The contact at the minus end of a toy's battery case must keep an AAA cell pressed while 1.5 N shakes the 58 g toy at 117 Hz, which makes the 11 g cell pull with 0.3 N. From the brass land behind it, the cell's end lies 4.55 mm away with the longest cell and 5.75 with the shortest, and ribs stop the cell at 4.25; measured from the cell's axis, the slot is 6.4 wide and closed 5.4 above, the ribs stand 4.8 apart down to 1 below, and under them the room is 6.7 wide down to 6 below. It is pushed in from below by hand, 30,000 a year.

A leaf that follows 1.2 mm of cell length and still presses several times harder than 0.3 N calls for spring strip: 301 stainless, 0.15 mm thick, blanked along the grain, folded and nickel plated.

- A fold of 1.2 mm inner radius sits low, where there is room for its full 6.1 mm width. Back and leaf taper from it to 3 mm, so the leaf passes between the ribs and the stress is spread along the strip.
- It presses with about 2.8 N on the longest cell and 1.6 N on the shortest. At the fold, 2.8 N × 6.8 mm / (6.1 × 0.15² / 6) = 830 MPa, close to what full-hard strip stands, so the stop ribs matter.
- The leaf is folded by 138° and stands 7.0 mm high when free. A 44.3 mm cell presses it to 4.75 mm and closes the fold to about 160°. Made to that pressed shape, it would miss the shortest cell by 1 mm and be pressed only 0.2 mm by the longest. With the same blank folded 22° less, the shortest cell presses it 1.3 mm and the longest 2.5 mm, which gives the forces above.
- The nose is rounded to 1 mm, so a cell slides in over it.
- The upper half is a flat plate with chamfered corners and a barb on each edge, which holds it in the slot.

CAD program (CadQuery, mm):

```python
"""Minus terminal, with its leaf as it stands free, not as a cell presses it.

Its back lies on z = 0, against the land; z runs along the cell's axis, and +y points up in the case.
The leaf is folded toward the cell from the lower end, at -y.
"""

import cadquery as cq
from math import cos, radians, sin, tan

DRAFT = 1  # degrees, on moulded walls
RIB_DRAFT = 0.6  # on ribs and in narrow rooms
CELL_L = 44.3
CASE_L = 54
CASE_END_WALL = 1.4
CASE_FLOOR = 5.4
SLOT_W = 6.4
SLOT_BACK = CASE_L / 2 - CASE_END_WALL
BLADE_T = 0.5
TERMINAL_PLAY = 0.15  # at either edge in the slots
CONTACT_T, CONTACT_CHAMFER = 0.3, 0.5
BARB_Z, BARB_L, BARB_BITE = 3.2, 1.4, 0.1  # a barb on each edge of an inner terminal digs so far into the slot's wall
BUMP_H = 0.85
LEAF_T, LEAF_W, LEAF_NECK, LEAF_ROOT, FOLD_Z = 0.15, 6.1, 3, 0, -4.4  # LEAF_W at the fold, tapering to LEAF_NECK at the nose and where it leaves the plate
FOLD_R, FOLD, NOSE_R, NOSE, NOSE_TAIL = 1.2, 160, 1, 45, 1.2  # FOLD: as the cell presses it
LEAF_FREE = 22  # degrees that the fold is made more open, so that the leaf presses on the shortest cell too
CONTACT_BACK = SLOT_BACK - BLADE_T  # the inner terminals lie on the outer ones
PIP_Y = -(CONTACT_BACK - CONTACT_T - BUMP_H)
LEAF_REACH = CONTACT_BACK - (PIP_Y + CELL_L)  # the leaf's height as the cell presses it
LEAF_L = (LEAF_REACH - LEAF_T - (FOLD_R + LEAF_T / 2) * (1 - cos(radians(FOLD))) - (NOSE_R + LEAF_T / 2) * (1 + cos(radians(FOLD)))) / sin(radians(FOLD)) + (FOLD_R + LEAF_T / 2) * radians(LEAF_FREE)  # the more open fold leaves this much more of the blank to the leaf
LEAF_ANGLE = radians(180 - FOLD + LEAF_FREE)  # the free leaf's slope from +y toward +z
TAIL_ANGLE = LEAF_ANGLE - radians(NOSE)


def lean(height, angle=DRAFT):
    return height * tan(radians(angle))


def contact_edge(low):
    """One edge of an inner terminal from the top down to low, chamfered where it enters the slot, and barbed."""
    half = SLOT_W / 2 - TERMINAL_PLAY
    barb = [(half, BARB_Z + BARB_L), (SLOT_W / 2 + lean(CASE_FLOOR - BARB_Z, RIB_DRAFT) + BARB_BITE, BARB_Z), (half, BARB_Z)]
    return [(half - CONTACT_CHAMFER, CASE_FLOOR), (half, CASE_FLOOR - CONTACT_CHAMFER), *barb, (half, low)]


def contact_plate(edge):
    """The part of an inner terminal that stands in the slot, up to the case's floor."""
    return cq.Workplane("XY").polyline([*reversed(edge), *[(-x, y) for x, y in edge]]).close().extrude(LEAF_T)


def strip_face(z):
    """The (y, z) points where lines and arcs meet on one face of the strip, from the plate to the tip."""
    fold_r, nose_r = FOLD_R + LEAF_T - z, NOSE_R + LEAF_T - z
    y1, z1 = FOLD_Z - fold_r * sin(LEAF_ANGLE), FOLD_R + LEAF_T + fold_r * cos(LEAF_ANGLE)
    y2, z2 = y1 + LEAF_L * cos(LEAF_ANGLE), z1 + LEAF_L * sin(LEAF_ANGLE)
    y3 = y2 + nose_r * (sin(LEAF_ANGLE) - sin(TAIL_ANGLE))
    z3 = z2 + nose_r * (cos(TAIL_ANGLE) - cos(LEAF_ANGLE))
    tip = (y3 + NOSE_TAIL * cos(TAIL_ANGLE), z3 + NOSE_TAIL * sin(TAIL_ANGLE))
    return [(0, z), (FOLD_Z, z), (y1, z1), (y2, z2), (y3, z3), tip]


outer, inner = strip_face(0), strip_face(LEAF_T)  # the strip's two faces
terminal = (
    cq.Workplane("YZ")
    .moveTo(*outer[0])
    .lineTo(*outer[1])
    .tangentArcPoint(outer[2], relative=False)
    .lineTo(*outer[3])
    .tangentArcPoint(outer[4], relative=False)
    .lineTo(*outer[5])
    .lineTo(*inner[5])
    .lineTo(*inner[4])
    .tangentArcPoint(inner[3], relative=False)
    .lineTo(*inner[2])
    .tangentArcPoint(inner[1], relative=False)
    .lineTo(*inner[0])
    .close()
    .extrude(LEAF_W / 2, both=True)
)

back_plane = cq.Plane(origin=(0, FOLD_Z, 0), xDir=(1, 0, 0), normal=(0, 0, 1))
leaf_plane = cq.Plane(origin=(0, *inner[2]), xDir=(1, 0, 0), normal=(0, -sin(LEAF_ANGLE), cos(LEAF_ANGLE)))
for frame, length in ((back_plane, LEAF_ROOT - FOLD_Z), (leaf_plane, LEAF_L)):
    # back and leaf taper away from the fold
    side = (
        cq.Workplane(frame)
        .polyline([(LEAF_W / 2, 0), (LEAF_W / 2, 2 * length), (LEAF_NECK / 2, 2 * length), (LEAF_NECK / 2, length)])
        .close()
        .extrude(FOLD_R, both=True)
    )
    terminal = terminal.cut(side).cut(side.mirror("YZ"))

result = terminal.union(contact_plate(contact_edge(LEAF_ROOT)))
```
